Each ankle of a walking robot is moved by two drives through rods, and this arm turns a drive's torque, 46 N m at peak, into rod force; the rod stands up to 36 degrees from square to it. From the centre of the drive's output face, which has a 12 mm pilot 2.5 mm high, six holes on a 22 mm circle with M4 threads from 12 mm down and two 3 mm dowels on a 24 mm circle, square to the arm and 4 mm proud, the rod's ball lies 49 mm out and 14 mm in front. Its stud has an M8 thread 8 mm long and a shoulder 9 mm below the ball's centre; the leg's frame has a round face of 38.5 mm radius 1 mm behind the output face, and lies 8 mm behind it further out. Make 80 a year, light, for indoor use.

The ball's height and the stud's shoulder leave 5 mm for the arm, and the stud wants 8 mm of thread. I add a 3 mm boss on the back. The boss starts 41.5 mm from the axis, so it swings past the frame's round face with 3 mm to spare.

At peak the rod pushes across the arm with 46 / 0.049 = 940 N, 11.5 mm in front of the arm's middle. That twists it with 10.8 N m. Just before the boss the arm is about 18.5 mm wide, and the shear there is some 85 MPa. With the rod 36 degrees off square, the pull along the arm adds about 100 MPa of bending. Together they strain the metal like a plain pull of some 180 MPa, or 65 MPa at the drive's rated 16.5 N m. For a load that reverses at every step, fatigue strength counts: about 95 MPa for 6061 and 160 MPa for 7075, at 500 million reversals. 6061 leaves too little. 7075 yields near 500 MPa and weighs nearly the same. It bears the rated torque for good, but not the full peak at every step: peaks must stay the exception.

The outline is two circles, 17 and 7.5 mm in radius, with straight flanks. It is milled from plate, and all holes run one way, so one clamping can bore them true.

The model, in CadQuery:

```python
"""Ankle crank. x runs along the drive's axis, with the output face at x = 23 and the ball in front of it at greater x; the arm points along +y."""

import math
import cadquery as cq

LEAD_IN = 0.4  # chamfer of bores and spigots
DOWEL_PLAY = 0.02  # in the piece that slides onto a dowel
CLEARANCE = 4.5  # for the M4 output screws

OUT = 7  # output face
OUTPUT = (22, 6)  # bolt circle, count
PILOT_D = 12
DOWEL = (24, 3)  # at the output: circle, diameter

ANKLE_CRANK = 49
ANKLE_CRANK_X = (16 + OUT, 16 + OUT + 5)
BALL_THREAD = 8
ROD_D = 8  # the rods, and the threads of the ball links

HUB_R, BALL_R = 17, 7.5

# where the straight sides touch the two ends
c = (HUB_R - BALL_R) / ANKLE_CRANK
s = math.sqrt(1 - c * c)

crank = (
    cq.Workplane("YZ", origin=(ANKLE_CRANK_X[0], 0, 0))
    .moveTo(HUB_R * c, -HUB_R * s)
    .lineTo(ANKLE_CRANK + BALL_R * c, -BALL_R * s)
    .threePointArc((ANKLE_CRANK + BALL_R, 0), (ANKLE_CRANK + BALL_R * c, BALL_R * s))
    .lineTo(HUB_R * c, HUB_R * s)
    .threePointArc((-HUB_R, 0), (HUB_R * c, -HUB_R * s))
    .close()
    .extrude(ANKLE_CRANK_X[1] - ANKLE_CRANK_X[0])
)

# pilot bore, with its lead-in at the output face
crank = crank.faces(">X").workplane(origin=(0, 0, 0)).hole(PILOT_D)
crank = (
    crank.faces("<X")
    .edges("%CIRCLE")
    .edges(cq.selectors.RadiusNthSelector(0))
    .chamfer(LEAD_IN)
)

ball_boss = (
    cq.Workplane("YZ", origin=(ANKLE_CRANK_X[1] - BALL_THREAD, ANKLE_CRANK, 0))
    .circle(BALL_R)
    .extrude(ANKLE_CRANK_X[0] - ANKLE_CRANK_X[1] + BALL_THREAD)
)
crank = crank.union(ball_boss)

# dowel holes, screw holes and the ball stud's hole
crank = (
    crank.faces(">X")
    .workplane(origin=(0, 0, 0))
    .pushPoints([(0, DOWEL[0] / 2), (0, -DOWEL[0] / 2)])
    .hole(DOWEL[1] + DOWEL_PLAY)
    .polarArray(OUTPUT[0] / 2, 0, 360, OUTPUT[1])
    .hole(CLEARANCE)
    .pushPoints([(ANKLE_CRANK, 0)])
    .hole(ROD_D)  # tapped for the ball stud
)

result = crank
```
